Please design the front end of a 200 W servo motor: it bolts the motor to the machine and holds the front bearing. We need 20,000 a year.

Datum: mounting face, z = 0, with z into the motor.
- Machine: 60 mm square face, bore for a 50 h7 pilot 3 mm high, four M5 screws on a 70 mm circle at 45°, heads behind.
- Bearing: 35 mm outside, z = 0.5 to 11.5. It must slide, pushed rearward by a wave washer of 34.6 mm, 1.7 mm high, 60 N.
- Shaft: 15 mm where it passes out.
- Frame behind: joint at z = 8.5, bore 56 mm, sealed by an O-ring 54 × 1.
- Four M3 tie screws from behind, ending at z = 2, at (16.5, 26.5) and every 90° on; up to 1.8 kN each.

The windings begin at z = 11.8. The bearing loads it with 308 N across. The joint must keep out water jets.

At 20,000 a year a die casting in A380 pays, with its fits and holes machined. Bearing seat and rear spigot are turned in one chucking, so that the rotor runs true to the frame.

The seat is 35.02 mm, which lets the ring slide. It ends at z = −1.2, exactly the washer's 1.7 mm ahead of the bearing. The shaft hole is 16.5 mm.

The spigot is 55.97 mm and 2.9 mm long, and ends 0.4 mm short of the windings. Its groove, 54.4 mm at the root, squeezes the 1 mm cord to 0.8.

A solid disc this thick would cast porous. A ring-shaped pocket from the rear leaves walls of 2.8 mm round the bearing and 2 mm under the O-ring's groove, bridged by four ribs of 2 mm. A shallow pocket in front leaves 3.7 mm of floor between the two. The ears are 7 mm thick. The tie screws find 6.5 mm of thread, over twice their diameter.

CAD program (FreeCAD, mm):

```python
"""Front flange."""

import math
import FreeCAD as App
import Part
from FreeCAD import Vector

SIDE = 60
MOUNT_PCD, MOUNT_HOLE = 70, 5.8  # four M5 bolts, the standard face of a 60 mm servo motor
PILOT_D, PILOT_HIGH = 50, 3  # h7
RELIEF = 20  # from the axis to the walls of the corner reliefs
MOUNT_AT = MOUNT_PCD / 2 * math.cos(math.radians(45))
RELIEF_R = MOUNT_AT - RELIEF
EDGE_R = 1.5
EAR_T, EAR_R = 7, 4
FRAME_AT = 8.5
TIE_AT = (16.5, 26.5)  # one tie screw beside each relief, in a pinwheel
LEAD_IN = 0.4
SPIGOT_D, SPIGOT_LONG = 55.97, 2.9
SEAL_ROOT, SEAL_WIDE, SEAL_FROM = 54.4, 1.3, 0.7
FRONT_BEARING = (15, 35, 11, 21.4)  # 6202
FRONT_BEARING_AT = 0.5
FRONT_SEAT_D = FRONT_BEARING[1] + 0.02
WAVE_HIGH = 1.7
FLANGE_DRAFT, CORE_DRAFT, CAST_R = 1.5, 3, 0.8
SHAFT_HOLE = 16.5
FLANGE_END = FRAME_AT + SPIGOT_LONG
WASHER_SEAT = FRONT_BEARING_AT - WAVE_HIGH
FLANGE_POCKET = (20.3, 25.2, 2.5)  # inner and outer radius at the mouth, station of the floor
FACE_POCKET = (19.6, 22.8, 1.8)  # inner and outer radius, depth
FLANGE_RIBS, RIB_T, RIB_TOP = 4, 2, 9

ORIGIN, AXIS = Vector(0, 0, 0), Vector(0, 0, 1)


def polar(radius, degrees):
    return radius * math.cos(math.radians(degrees)), radius * math.sin(math.radians(degrees))


def circle_of(radius, count, first=0):
    return [polar(radius, first + 360 * k / count) for k in range(count)]


def pinwheel(point):
    x, y = point
    return [(x, y), (-y, x), (-x, -y), (y, -x)]


def lean(high, degrees):
    return high * math.tan(math.radians(degrees))


def outline(points, z=0):
    """A closed wire through (a, b) or (a, b, corner radius)."""
    corners = [Vector(p[0], p[1], z) for p in points]
    bends = []
    for k, p in enumerate(points):
        corner = corners[k]
        if len(p) == 2:
            bends.append((corner, None, corner))
            continue
        radius = p[2]
        back = (corners[k - 1] - corner).normalize()
        ahead = (corners[(k + 1) % len(corners)] - corner).normalize()
        half = back.getAngle(ahead) / 2
        reach = radius / math.tan(half)
        middle = corner + (back + ahead).normalize() * (radius / math.sin(half) - radius)
        bends.append((corner + back * reach, middle, corner + ahead * reach))
    edges = []
    for k, (start, middle, end) in enumerate(bends):
        edges.append(Part.LineSegment(bends[k - 1][2], start).toShape())
        if middle is not None:
            edges.append(Part.Arc(start, middle, end).toShape())
    return Part.Wire(edges)


def section(points):
    """Half of a round piece's section, as (radius, z)."""
    return Part.Face(outline(points).rotated(ORIGIN, Vector(1, 0, 0), 90))


def revolved(face):
    return face.revolve(ORIGIN, AXIS, 360)


def quarters(points):
    """One quarter of an outline, repeated round the axis."""
    return [(*pinwheel(p[:2])[k], *p[2:]) for k in range(4) for p in points]


def rectangle(long, wide, z, x=0):
    """A sharp rectangle centred at x."""
    a, b = long / 2, wide / 2
    return outline([(x - a, -b), (x + a, -b), (x + a, b), (x - a, b)], z)


def body_outline(z=0, inset=0):
    """The square with its four relieved corners."""
    half, wall = SIDE / 2 - inset, RELIEF - inset
    edge_r, relief_r = EDGE_R - inset, RELIEF_R + inset
    return outline(quarters([(half, wall, edge_r), (wall, wall, relief_r), (wall, half, edge_r)]), z)


def drafted_body(start, long, degrees):
    """A length of the relieved square that narrows toward the rear."""
    return Part.makeLoft([body_outline(start), body_outline(start + long, lean(long, degrees))], True, True)


def ring_pocket(inner, outer, mouth, floor):
    """Section of a cored ring-shaped pocket."""
    slope = lean(abs(mouth - floor), CORE_DRAFT)
    return section([(inner, mouth), (inner + slope, floor, 1), (outer - slope, floor, 1), (outer, mouth)])


def sharp_edges(part, mouth):
    """The edges of a cored room at which two faces meet at an angle, but for those of its mouth."""
    def sharp(edge):
        middle = edge.valueAt((edge.FirstParameter + edge.LastParameter) / 2)
        if abs(middle.z - mouth) < 0.01:
            return False
        normals = [face.normalAt(*face.Surface.parameter(middle))
                   for face in part.Faces if any(e.isSame(edge) for e in face.Edges)]
        return abs(normals[0].dot(normals[-1])) < 0.95
    return [edge for edge in part.Edges if sharp(edge)]


def spigot_points(shoulder):
    """From the shoulder to the end of a spigot with its O-ring groove."""
    r, root, groove, end = SPIGOT_D / 2, SEAL_ROOT / 2, shoulder + SEAL_FROM, shoulder + SPIGOT_LONG
    return [(r, shoulder), (r, groove), (root, groove), (root, groove + SEAL_WIDE), (r, groove + SEAL_WIDE), (r, end - LEAD_IN), (r - LEAD_IN, end)]


def flange_bore_points():
    """The inside of the flange, from the boss's end to the pilot's face."""
    r = FRONT_SEAT_D / 2
    return [(r + LEAD_IN, FLANGE_END), (r, FLANGE_END - LEAD_IN), (r, WASHER_SEAT), (SHAFT_HOLE / 2, WASHER_SEAT), (SHAFT_HOLE / 2, -PILOT_HIGH)]


def flange_plate():
    """The square plate, drafted both ways from the back of its ears."""
    def ears(z, inset):
        return outline(quarters([(SIDE / 2 - inset, SIDE / 2 - inset, EAR_R - inset)]), z)
    front = Part.makeLoft([ears(0, lean(EAR_T, FLANGE_DRAFT)), ears(EAR_T, 0)], True, True)
    return front.fuse(drafted_body(EAR_T, FRAME_AT - EAR_T, FLANGE_DRAFT)).removeSplitter()


def flange_pocket():
    """The cored room between bearing boss and spigot, with its ribs."""
    inner, outer, floor = FLANGE_POCKET
    # turned to keep the seam clear of the ribs
    pocket = revolved(ring_pocket(inner, outer, FLANGE_END, floor)).rotated(ORIGIN, AXIS, 180 / FLANGE_RIBS)
    long, middle, more = 2 * (outer - inner), (inner + outer) / 2, 2 * lean(RIB_TOP, CORE_DRAFT)
    rib = Part.makeLoft([rectangle(long + more, RIB_T + more, 0, middle), rectangle(long, RIB_T, RIB_TOP, middle)], True, True)
    pocket = pocket.cut([rib.rotated(ORIGIN, AXIS, 360 * k / FLANGE_RIBS) for k in range(FLANGE_RIBS)])
    return pocket.makeFillet(CAST_R, sharp_edges(pocket, FLANGE_END))


def hole(diameter, point):
    """A hole through the whole flange."""
    return Part.makeCylinder(diameter / 2, PILOT_HIGH + FLANGE_END + 2, Vector(*point, -PILOT_HIGH - 1))


pilot, (inner, outer, deep) = PILOT_D / 2, FACE_POCKET
flange = flange_plate()
flange = flange.fuse(revolved(section([(0, -PILOT_HIGH), (pilot - LEAD_IN, -PILOT_HIGH), (pilot, LEAD_IN - PILOT_HIGH), (pilot, FRAME_AT), *spigot_points(FRAME_AT), (0, FLANGE_END)]))).removeSplitter()
flange = flange.cut(revolved(section([(0, FLANGE_END), *flange_bore_points(), (0, -PILOT_HIGH)])))
flange = flange.cut(flange_pocket())
flange = flange.cut(revolved(ring_pocket(inner, outer, -PILOT_HIGH, deep - PILOT_HIGH)))
flange = flange.cut([hole(MOUNT_HOLE, point) for point in circle_of(MOUNT_PCD / 2, 4, 45)])
flange = flange.cut([hole(3, point) for point in pinwheel(TIE_AT)])  # M3 for the tie screws

result = flange.removeSplitter()
Part.show(result)
```
